One phase of a 400 A switch leaves through this conductor to the load cable; we make 500 a year. Heights count from the switch's axis and levels from the earthed mounting plate: the switch's terminal, 25 wide and 6 thick, has its rear face at level 49 and a hole for an M10 bolt at height 80, and the cable's M10 lug must lie at level 80, height 246, facing forward. The next phase runs 44 to the left, with its own lug at level 126 and height 223. A 16 A wire with an M5 ring also has to be taken off near the lug, from the front and without a loose nut, in air that may reach 50 °C.

Current in warm, still air decides the section. Copper bar of 30 x 10 carries 400 / 300 = 1.3 A/mm², and 2.1 across a bolt hole. Over some 210 mm it loses about 2 W. At 30 wide it also leaves 14 mm of air to a neighbour of the same width.

The bar starts flat behind the terminal and steps forward by 31 mm through two bends of 45°, then runs straight up. Each bend has an inside radius of 10, one thickness, so that the copper doesn't crack. The first begins at about height 104, clear of the terminal's washer and nut.

Both M10 joints get 11 mm holes. The upper one lies 15 from the end, enough for a 20 mm washer. For the thin wire, an M5 thread is cut through the bar 25 below the lug's hole; some 7 mm of it hold the 8 mm screw without a nut.

The bar is bent first and then drilled in a jig, so the holes keep their distance.

The model, in CadQuery:

```python
"""Riser L3."""

import math

import cadquery as cq

DECK = 88
REAR_DECK = 52
FRONT_DECK = REAR_DECK + DECK
TERMINAL_T = 6
TERMINAL_HOLE = 80
BOLT_HOLE = 11
BAR_W = 30
BAR_T = 10
BAR_R = 10
RISER_LEVEL = REAR_DECK - (TERMINAL_T + BAR_T) / 2
RISERS = {  # height and level of each corner, and of the end
    "L1": [(238, RISER_LEVEL)], "L2": [(117, RISER_LEVEL), (117, 121), (238, 121)], "L3": [(110, RISER_LEVEL), (141, 75), (261, 75)]}
RISER_HOLE, RISER_TAP = 15, 40  # from the end; the hole takes a lug M10
RISER_FOOT = (TERMINAL_HOLE - RISER_HOLE, RISER_LEVEL)


def riser_holes(phase):
    """On the front face: for the switch's terminal, and for the load cable."""
    top = RISERS[phase][-1][0]
    return [(0, TERMINAL_HOLE), (0, top - RISER_HOLE)]


phase = "L3"

(y1, z1), (y2, z2), (top, level) = RISERS[phase]
half = BAR_T / 2
miter = half * math.tan(math.radians(45 / 2))  # both bends are 45 degrees

riser = (
    cq.Workplane("YZ")
    .polyline([
        (RISER_FOOT[0], RISER_LEVEL - half),
        (y1 + miter, z1 - half),
        (y2 + miter, z2 - half),
        (top, level - half),
        (top, level + half),
        (y2 - miter, z2 + half),
        (y1 - miter, z1 + half),
        (RISER_FOOT[0], RISER_LEVEL + half),
    ])
    .close()
    .extrude(BAR_W / 2, both=True)
)

# inside and outside of each bend
for y, z, r in [
    (y1 - miter, z1 + half, BAR_R),
    (y1 + miter, z1 - half, BAR_R + BAR_T),
    (y2 + miter, z2 - half, BAR_R),
    (y2 - miter, z2 + half, BAR_R + BAR_T),
]:
    riser = riser.edges("|X").edges(cq.selectors.NearestToPointSelector((0, y, z))).fillet(r)

bolt_holes = cq.Workplane("XY").pushPoints(riser_holes(phase)).circle(BOLT_HOLE / 2).extrude(FRONT_DECK)
tapped = cq.Workplane("XY").center(0, top - RISER_TAP).circle(5 / 2).extrude(FRONT_DECK)  # tapped

result = riser.cut(bolt_holes).cut(tapped)
```
